A cap closes the suction branch of a water injector and connects a flexible tube to it. It is tightened by hand, perhaps with wet fingers. Distances run from the branch's shoulder, on which the cap's mouth stops.

- Branch: M17 x 1.5 male thread, 6g, ending in a flat face at 10.1 mm. The thread's root flares to 17.6 mm diameter at the shoulder, which is 20 mm across.
- Washer: rubber, 15 mm across, 2 mm thick, hole 5.5 mm. It lies on the branch's end face and must be squeezed 0.4 mm. A check ball seals on the rim of its hole.
- Tube: 6.35 mm bore, 9.53 mm outside, flexible, held by a clamp 6.5 mm wide.
- Load: water at 7 bar on the washer's 15 mm face, 124 N; vacuum up to 0.9 bar in the tube.
- Liquid: fertiliser, hypochlorite or ammonia solutions.
- Maker: no unscrewing cores.
- Quantity: 20,000 a year.

The floor lies 11.7 mm from the mouth. That leaves 1.6 mm above the branch's end, so the washer is squeezed 0.4 mm whenever the mouth meets the shoulder, however hard the user turns. The bore starts at 4.9 mm, smaller than the washer's hole, so the rubber under the ball is backed all round.

PP with 30% glass keeps barb and thread stiff under clamp and pressure. A split mould forms the outside; the female thread is cut afterwards, with 1.4 mm of plain bore above it for run-out. The mouth is relieved to 18 mm to clear the flare.

Four ribs, 25 mm across, give wet fingers a hold. The 28 mm barb has one 7.8 mm ridge near its tip, which stretches the tube by 23%, and the clamp fits behind it. Between cap and barb is a 1/4-18 NPT male thread that none of these neighbours uses.

CAD program (FreeCAD, mm):

```python
"""Barb cap."""

import math

import FreeCAD as App
import Part
from FreeCAD import Vector


class Thread:
    def __init__(self, d, pitch, taper, crest, root):
        self.d, self.pitch, self.taper, self.crest, self.root = d, pitch, taper, crest, root


DRAFT, PIN_DRAFT = 1.0, 0.6
SLOPE = math.tan(math.radians(DRAFT))
PIPE, PIPE_D, PIPE_TURNS = Thread(12.13, 1.411, 1 / 16, 0.36, 0.39), 13.72, 9  # 1/4-18 NPT, ASME B1.20.1
NUT, NUT_TURNS = Thread(16.18, 1.5, 0, 0.26, 0.28), (0.25, 6.25)  # M17 x 1.5 - 6H
GROOVE_RIM = 0.41  # pitches; past every crest, and short of the sharp vee
NIPPLE_L = 15.0
BARB_D, BARB_CREST, BARB_TIP, BARB_BORE, RIDGE_L = 7.0, 7.8, 6.2, 4.0, 4.0
CAP_BARB_L = 28.0
CAP_D, CAP_H, CAP_RIB_R, CAP_RIB_T = 21.0, 14.0, 12.5, 2.0
CAP_POCKET = 11.7
CAP_MOUTH_D = 18.0
CAP_MOUTH_L = 1.8
WASHER_T = 2.0
WASHER_SQUEEZE = 0.4
CAP_BORE = 4.9
NECK_IN = CAP_POCKET - WASHER_T + WASHER_SQUEEZE

X, Z = Vector(1, 0, 0), Vector(0, 0, 1)


def revolved(points):
    """Revolves (radius, z) points about Z."""
    outline = Part.makePolygon([Vector(r, 0, z) for r, z in points + points[:1]])
    return Part.Face(outline).revolve(Vector(), Z, 360)


def barb(root, length, ridges=2):
    """Outline of a hose barb, from its root to the axis at its tip."""
    points = [(BARB_CREST / 2, root)]
    for k in range(ridges, 0, -1):
        back = root + length - k * RIDGE_L
        points += [(BARB_D / 2, back), (BARB_CREST / 2, back)]
    return points + [(BARB_TIP / 2, root + length), (0, root + length)]


def thread_r(thread, z, rise):
    """A thread's radius at z from the male's tip, so many pitches outside its pitch line."""
    return (thread.d + z * thread.taper) / 2 + rise * thread.pitch


def groove(thread, first, last, way=-1):
    """A thread's groove from one turn to another, counted along +z from the male's tip; way is 1 for a female thread."""
    pitch, start, turns = thread.pitch, first * thread.pitch, round(last - first)
    angle = math.degrees(math.atan(thread.taper / 2))
    slant = turns * pitch / math.cos(math.radians(angle))
    helix = Part.makeHelix(pitch, slant, thread_r(thread, start, 0), angle).Edges[0]
    stops = [helix.getParameterByLength(helix.Length * k / turns) for k in range(1, turns)]
    path = helix.split(stops).translated(Vector(0, 0, start))

    corners = (thread.root, -1), (thread.root, 1), (-GROOVE_RIM, 1), (-GROOVE_RIM, -1)
    points = [
        Vector(thread_r(thread, start, way * h), 0, start + side * pitch * (0.25 - h * math.tan(math.pi / 6)))
        for h, side in corners
    ]
    profile = Part.makePolygon(points + points[:1])
    cut = path.makePipeShell([profile], True, True)
    # a male groove ends on the line of its mould's pull
    return cut.rotated(Vector(), Z, 360 * first - 90 * way)


def pipe_end(thread, pipe_d, length):
    """Outline of a male NPT end over its crests, from the chamfer at its tip."""
    crest, chamfer_l = thread_r(thread, 0, thread.crest), thread.pitch
    return [
        (thread_r(thread, 0, -thread.root) - 0.2, 0),
        (thread_r(thread, chamfer_l, thread.crest), chamfer_l),
        (pipe_d / 2, (pipe_d - 2 * crest) / thread.taper),
        (pipe_d / 2, length),
    ]


def nipple(root):
    """Outline of a male 1/4 NPT end, from its root to its chamfer."""
    return [(r, root + NIPPLE_L - z) for r, z in pipe_end(PIPE, PIPE_D, NIPPLE_L)[::-1]]


def drafted_rib(length, thickness, height):
    """A rib across the Z axis, standing on z = 0 and drafted on all four sides."""
    x, y = length / 2, thickness / 2
    inset = height * math.tan(math.radians(PIN_DRAFT))
    rib = Part.makeWedge(-x, 0, -y, inset - y, inset - x, x, height, y, y - inset, x - inset)
    return rib.rotated(Vector(), X, 90)


def cap(end, threaded):
    """A ribbed cap with its mouth on z = 0 and a 1/4 NPT nipple; end closes the outline."""
    core = thread_r(NUT, 0, -NUT.crest)
    blank = revolved([(0, 0), (CAP_D / 2, 0), (CAP_D / 2 - CAP_H * SLOPE, CAP_H - 0.8), *nipple(CAP_H), *end])
    rib = drafted_rib(2 * CAP_RIB_R, CAP_RIB_T, CAP_H - 1.2)
    blank = blank.fuse(rib).fuse(rib.rotated(Vector(), Z, 90)).removeSplitter()
    blank = blank.cut(
        revolved(
            [
                (0, 0),
                (CAP_MOUTH_D / 2, 0),
                (CAP_MOUTH_D / 2 - 0.4, CAP_MOUTH_L),
                (core + 0.09, CAP_MOUTH_L + 0.6),
                (core, CAP_POCKET),
                (0, CAP_POCKET),
            ]
        )
    )
    pipe_groove = groove(PIPE, -1, PIPE_TURNS).rotated(Vector(), X, 180)
    blank = blank.cut(pipe_groove.translated(Vector(0, 0, CAP_H + NIPPLE_L)))
    if threaded:
        nut_groove = groove(NUT, *NUT_TURNS, 1).rotated(Vector(), X, 180)
        blank = blank.cut(nut_groove.translated(Vector(0, 0, NECK_IN)))
    return blank


threaded = True

root = CAP_H + NIPPLE_L
bore = revolved(
    [(0, CAP_POCKET), (CAP_BORE / 2, CAP_POCKET), (BARB_BORE / 2, root + CAP_BARB_L), (0, root + CAP_BARB_L)]
)
barb_cap = cap(barb(root, CAP_BARB_L, ridges=1), threaded).cut(bore)

result = barb_cap
Part.show(result)
```
